This piece holds a launcher's tube in its tilting head, feeds it air and houses a vent. Datum: tube axis, z forward from the tilt axis, y up.

- Tube: 20 mm, root at z = 17.5, with a flat on its +x side, 9.3 mm from the axis, 6 long; cemented in.
- A lock ring turns in front, from z = 35.
- Vent: axis at y = -16.5. A 2.6 mm stem with a 3 x 1.5 O-ring shuts forward at z = 30.5.
- Rear cover at z = 12.5, plug 3 mm long: rounds of 18 mm on the tube's axis and 8.8 on the vent's, joined 6 wide. Its wings hold the head at z = 11.
- Head: slots at x = ±44, y = -30 to -15, z = 32 to 34.6.
- Lock gearbox: ears land at z = 26.7 on (-13.5, 13.4) and (25.5, -19.1). That is the floor of a seat in each ear, 6.1 mm across and 1 mm deep, which takes a 6 mm boss and places the gearbox.
- Loads: 3.5 bar; 100 N along the tube; 4 N m from a hand on the ball, until a clutch slips.

50,000 a year.

I join all of this in one ABS moulding: a plate 2.6 mm thick at the front, with a pot behind it for tube and vent. The air crosses from one to the other inside the pot, so there is no joint between them. At 3.5 bar its round walls, at least 1.9 mm thick, see about 1 MPa.

The tube goes 17 mm deep into its socket, and the flat sets its angle. The vent's seat is a 60° cone round a 3.4 mm hole, so the O-ring centres itself.

The forced ball matters most. 4 N m between the wings and the front slots, 22 mm apart, is 180 N on a bar that spans 88 mm. A plain bar 15 mm high would see 4,000 / 97 = 41 MPa at its middle. I haunch it to 26 mm, which brings that to 14 MPa, and put a rib 10 mm deep behind it against the push along the tube.

Two bosses take the gearbox, one on an arm of the plate, the other on the bar.

The part in CadQuery (millimetres):

```python
"""Valve body. Holds the tube, the vent and the lock gearbox; its haunched and ribbed bar spans the head"""

import cadquery as cq
from math import atan2, cos, degrees, hypot, radians, sin, tan

WALL = 2
DRAFT = 1
FINE_DRAFT = 0.6
PILOT = 2.3
BOSS = 6
BAND_HALF = 44
WORM_M = 0.5
FINE_M = 0.6
MAIN_M = 1
WORM_D, WORM_WHEEL, FINE_PINION, SPUR, PINION = 6.4, 48, 10, 46, 12
RING_TEETH = 56
WHEEL_X = FINE_M * (FINE_PINION + SPUR) / 2
WORM_X = WHEEL_X + (WORM_M * WORM_WHEEL + WORM_D) / 2
EAR_T = 1.8
MOTOR_Y = -12
MOTOR_L = 32
CASE_EARS = [(-7, -20), (WORM_X, MOTOR_Y - MOTOR_L - 8.5)]
LOCK_ANGLE = 101
LOCK_BOX_S = 24.9
TUBE_D = 20
ROOT_FROM = 17.5
ROOT_FLAT = 6
VENT_R = 16.5
VENT_SEAT = 30.5
BODY_BACK = 12.5
BODY_FRONT = 34.6
BAR_T = 2.6
BODY_R = 12.6
VENT_BODY_R = 6.5
ROOM_R = 9
VENT_ROOM_R = 4.4
PLUG_L = 3
FRONT_BAR = (-30, -15)
HAUNCH = (24, -41)
BAR_RIB = 10


def polar(r, angle):
    return r * cos(radians(angle)), r * sin(radians(angle))


def slope(angle):
    return tan(radians(angle))


LOCK_AT = polar(MAIN_M * (RING_TEETH + PINION) / 2, LOCK_ANGLE)


def block(x0, x1, y0, y1, z0, z1, draft=0):
    """A rectangle at z0, extruded to z1; it narrows on the way by the draft."""
    return (
        cq.Workplane("XY", origin=((x0 + x1) / 2, (y0 + y1) / 2, z0))
        .rect(x1 - x0, y1 - y0)
        .extrude(z1 - z0, taper=draft)
    )


def post(places, d, z0, z1, draft=0):
    """Round posts or holes, d across at z0; they narrow toward z1 by the draft."""
    return (
        cq.Workplane("XY", origin=(0, 0, z0))
        .pushPoints(places)
        .circle(d / 2)
        .extrude(z1 - z0, taper=draft)
    )


def rib(x0, x1, y0, y1, z0, z1):
    """A straight rib, that size at z0 and thicker at its root z1."""
    grow = (z1 - z0) * slope(FINE_DRAFT)
    return block(x0 - grow, x1 + grow, y0 - grow, y1 + grow, z1, z0, FINE_DRAFT)


O = [(0, 0)]


def lock_ears():
    return [(x + LOCK_AT[0], y + LOCK_AT[1]) for x, y in CASE_EARS]


def keyhole(z0, z1):
    """The air's way behind the tube and across to the vent."""
    return (
        post(O, 2 * ROOM_R, z0, z1, FINE_DRAFT)
        .union(post([(0, -VENT_R)], 2 * VENT_ROOM_R, z0, z1, FINE_DRAFT))
        .union(block(-3, 3, -VENT_R, 0, z0, z1, FINE_DRAFT))
    )


def valve_room():
    """It ends in the vent's seat, a cone of 60 degrees."""
    cone = lambda r: (r, VENT_SEAT + 5.2 - r / slope(30))
    vent = (
        cq.Workplane("XZ", origin=(0, -VENT_R, 0))
        .polyline([
            (0, BODY_BACK),
            (VENT_ROOM_R - 0.1, BODY_BACK),
            cone(VENT_ROOM_R - 0.27),
            cone(1.7),
            (1.7, BODY_FRONT),
            (0, BODY_FRONT),
        ])
        .close()
        .revolve(360, (0, 0, 0), (0, 1, 0))
    )
    return (
        keyhole(BODY_BACK, BODY_BACK + PLUG_L + 0.5)
        .union(post(O, 2 * ROOM_R - 0.6, BODY_BACK, ROOT_FROM, FINE_DRAFT))
        .union(vent)
    )


def tube_socket():
    flat = block(TUBE_D / 2 - 0.65, TUBE_D, -6, 6, ROOT_FROM, ROOT_FROM + ROOT_FLAT - 0.3, 0.5)
    return post(O, TUBE_D + 0.04, ROOT_FROM, BODY_FRONT + 1, -0.5).cut(flat)


plate, (ax, ay) = BODY_FRONT - BAR_T, lock_ears()[0]

ear_arm = (
    cq.Workplane("XY", origin=(0, 0, plate))
    .polyline([(0, -8), (hypot(ax, ay), -3.2), (hypot(ax, ay), 3.2), (0, 8)])
    .close()
    .extrude(BAR_T)
    .rotate((0, 0, 0), (0, 0, 1), degrees(atan2(ay, ax)))
)

half_bar = [
    (BAND_HALF - 0.1, FRONT_BAR[1]),
    (BAND_HALF - 0.1, FRONT_BAR[0]),
    (BAND_HALF - 4, FRONT_BAR[0]),
    HAUNCH,
]
bar = (
    cq.Workplane("XY", origin=(0, 0, plate))
    .polyline(half_bar + [(-x, y) for x, y in half_bar[::-1]])
    .close()
    .extrude(BAR_T)
    .edges("|Z").edges("<Y").fillet(6)
    .edges("|Z").filter(lambda e: abs(abs(e.Center().x) - (BAND_HALF - 4)) < 0.1).fillet(3)
)

body = (
    post(O, 2 * BODY_R, plate, BODY_BACK, DRAFT)
    .union(post([(0, -VENT_R)], 2 * VENT_BODY_R, plate, BODY_BACK, FINE_DRAFT))
    .union(block(-5.4, 5.4, -VENT_R, 0, plate, BODY_BACK, FINE_DRAFT))
    .union(block(-BODY_R, BODY_R, FRONT_BAR[0], 0, plate, BODY_FRONT))
    .union(post(O, 2 * BODY_R, plate, BODY_FRONT))
    .union(post([(ax, ay)], 7, plate, BODY_FRONT))
    .union(ear_arm)
    .union(bar)
)

rib_y = FRONT_BAR[0] + 1.4
for x in (-3.5, 3.5):
    body = body.union(rib(x - WALL / 2, x + WALL / 2, rib_y, -VENT_R, plate - BAR_RIB, plate))
body = body.union(
    rib(3 - BAND_HALF, BAND_HALF - 3, rib_y - WALL / 2, rib_y + WALL / 2, plate - BAR_RIB, plate)
)

result = (
    body
    .union(post(lock_ears(), BOSS, LOCK_BOX_S + EAR_T, plate, -DRAFT))
    # Drafted holes for thread-forming screws
    .cut(post(lock_ears(), PILOT + 0.1, LOCK_BOX_S + EAR_T, BODY_FRONT, FINE_DRAFT))
    .cut(valve_room())
    .cut(tube_socket())
)
```
